- Locates five chair legs end-on in a routing fixture, and keeps their ends from swinging.
- Datum: middle of the fixture, x along the legs, y across them, z 0 at the tops of the frames they lie on.
- Legs: 44 wide, 34 high at the end, ends at x 225, centred at y −400, −200, 0, 200 and 400.
- Frames: 100 wide, one under each leg, reaching to x 280. Each has two M6 threads at x 250, 25 either side of the leg's centreline.
- A router passes close by at 18,000 rpm and can push a leg sideways with up to 640 N.
- Dry, dusty air; legs are changed by hand all day.
- 120 a year.

A cutter that strays should meet wood, not metal, so the bar is beech. It is routed from a 24 mm board, 70 wide and 1,230 long, and stays 10 mm below the top of the legs' ends.

Five notches, 45 wide and 20 deep, take the 44 mm legs with 1 mm play. A rotating cutter can't leave a sharp inside corner, so 13 mm reliefs let the square ends go home. About 11 mm of straight side wall remains; 640 N on 11 x 24 mm is 2.4 MPa.

Two M6 screws hold the bar behind each notch. Their counterbores are 20 wide for an 18 mm washer and 9 deep, which hides washer and head and leaves 15 mm of wood beneath. The bar runs on further at one end than at the other.

The part in FreeCAD (millimetres):

```python
"""Stop bar. Its x 0 is the middle of its width, at x 240 from the fixture's middle; y and z are the fixture's."""

import FreeCAD as App
import Part
from FreeCAD import Vector

FRAME_PITCH = 200
FRAME_YS = [FRAME_PITCH * k for k in range(-2, 3)]
STOP_X = 240
STOP_W = 70
STOP_T = 24
STOP_SINK = 9
STOP_HOLES = (10, 50)  # so far behind the stop's middle, and so far apart
LEG_W = 44
LEG_END = 225


def grid(xs, ys, zs):
    return [Vector(x, y, z) for x in xs for y in ys for z in zs]


def pair(size, middle=0):
    return (middle - size / 2, middle + size / 2)


CLEAR = {3: 3.4, 4: 4.5, 5: 5.5, 6: 6.6, 8: 9, 10: 11, 12: 13.5}
WASHERS = {6: (18, 1.6), 8: (24, 2), 10: (20, 2), 12: (45, 5)}  # captive, on screws that bear on wood or plastics, or end a shaft


def block(x, y, z):
    return Part.makeBox(x[1] - x[0], y[1] - y[0], z[1] - z[0], Vector(x[0], y[0], z[0]))


def rods(points, d, length):
    return [Part.makeCylinder(d / 2, length, p) for p in points]


def leg_nests(ys):
    """Notches that keep the legs' ends from swinging, relieved at their corners, and the screw holes behind them."""
    floor, wide, r = LEG_END - STOP_X, LEG_W + 1, 6.5
    cuts = []
    for y in ys:
        cuts.append(block((-STOP_W, floor), pair(wide, y), (0, STOP_T)))
        cuts += rods(grid([floor - 0.7 * r], pair(wide - 1.4 * r, y), [0]), 2 * r, STOP_T)
        holes = pair(STOP_HOLES[1], y)
        cuts += rods(grid(STOP_HOLES[:1], holes, [0]), CLEAR[6], STOP_T)
        cuts += rods(grid(STOP_HOLES[:1], holes, [STOP_T - STOP_SINK]), WASHERS[6][0] + 2, STOP_SINK)
    return cuts


bar = block(pair(STOP_W), (-470, 760), (0, STOP_T))
for nest in leg_nests(FRAME_YS):
    bar = bar.cut(nest)

result = bar.removeSplitter()
Part.show(result)
```
